Two machine slides run in opposite directions at 307 mm/s, and one idling gear between them keeps them in step. From the gear's axis, the pitch lines of the two racks lie 125 mm above and 125 mm below; both racks have module 5, 20 degrees and a 60 mm face. A rack can stand 0.1 mm closer than nominal, and 0.2 mm of backlash must then remain. The gear turns with the outer ring of a roller bearing, 150 mm in diameter. Two snap rings in that ring, 156 mm outside and 2.5 mm thick, hold the gear; their inner faces are 27 mm either side of the middle plane. If a slide jams, each rack pushes with 82.5 kN. Oil drips on the teeth. Build rate: 20 a year.

Pitch lines 125 mm from the axis and module 5 give 50 teeth. I make the face 60 mm wide to use the whole rack. The teeth are 0.3 mm thin; a rack 0.1 mm too close takes up 2 x 0.1 x tan 20° = 0.07 mm, which leaves 0.23 mm.

The blank is turned from a rolled ring of 42CrMo4 and hobbed, which needs no special tooling for 20 gears. Nitriding hardens the flanks with little distortion, so only the bore is ground afterwards. The outer ring turns under a load of fixed direction and would creep in a loose seat, so the bore is N7, about 149.97 mm.

A recess 3 mm deep and 170 mm across on each side leaves a 54 mm hub between the snap rings, with room round them.

A jammed slide is the hard case: 82,500 / (60 x 5 x 0.41) = 670 N/mm² for a tooth alone at its tip. With 1.9 pairs in mesh none is alone there, but this overload should be tested.

CAD program (build123d, mm):

```python
"""Timing gear. Its axis is z; one face lies at z = 0, and the middle plane at z = 30."""

from math import atan, cos, degrees, pi, radians, sqrt, tan
from build123d import *

Z = Vector(0, 0, 1)
ORIGIN = Vector(0, 0, 0)
CUT = Mode.SUBTRACT


def grid(xs, ys, zs):
    xs, ys, zs = ([v] if isinstance(v, (int, float)) else v for v in (xs, ys, zs))
    return [Vector(x, y, z) for x in xs for y in ys for z in zs]


TIMING_MODULE, TIMING_TEETH, BACKLASH = 5, 50, 0.3  # 0.23 of it is left with a rack 0.1 too close
TIMING_R = TIMING_MODULE * TIMING_TEETH / 2
GEAR_Y = (480, 540)
GEAR_BEARING = (100, 150, 67)  # NNF 5020, 550 kN static; a blocked slide puts twice a cylinder's force on it, 165 kN at most
GEAR_HUB, SNAP_RING = 54, (156, 146, 2.5)  # the gear is held between two rings in the bearing's grooves: outside, root and thickness


def rounds(d, starts, way, length, mode=Mode.ADD):
    add([Solid.make_cylinder(d / 2, length, Plane(start, z_dir=way)) for start in starts], mode=mode)


def holes(d, starts, way, depth):
    rounds(d, starts, way, depth, CUT)


width, base = GEAR_Y[1] - GEAR_Y[0], TIMING_R * cos(radians(20))
root, tip = TIMING_R - 1.25 * TIMING_MODULE, TIMING_R + TIMING_MODULE

def flank(r, side, tooth):
    roll = sqrt((r / base) ** 2 - 1)
    half = (pi * TIMING_MODULE / 2 - BACKLASH) / (2 * TIMING_R) + tan(radians(20)) - radians(20) - roll + atan(roll)
    return Vector(0, r, 0).rotate(Axis.Z, side * degrees(half) + 360 * tooth / TIMING_TEETH)

edges = []
for k in range(TIMING_TEETH):
    edges += [Edge.make_three_point_arc(*(flank(r, -1, k) for r in (root, TIMING_R, tip))), Edge.make_line(flank(tip, -1, k), flank(tip, 1, k)),
              Edge.make_three_point_arc(*(flank(r, 1, k) for r in (tip, TIMING_R, root))), Edge.make_line(flank(root, 1, k), flank(root, -1, k + 1))]
with BuildPart() as gear:
    extrude(Face(Wire(edges)), width, dir=Z)
    holes(GEAR_BEARING[1] - 0.03, [ORIGIN], Z, width)  # N7
    holes(SNAP_RING[0] + 14, grid(0, 0, (0, (width + GEAR_HUB) / 2)), Z, (width - GEAR_HUB) / 2)
    chamfer([edge for edge in gear.edges().filter_by(GeomType.CIRCLE) if edge.is_closed and edge.radius < GEAR_BEARING[1] / 2], 0.5)

result = gear.part
```
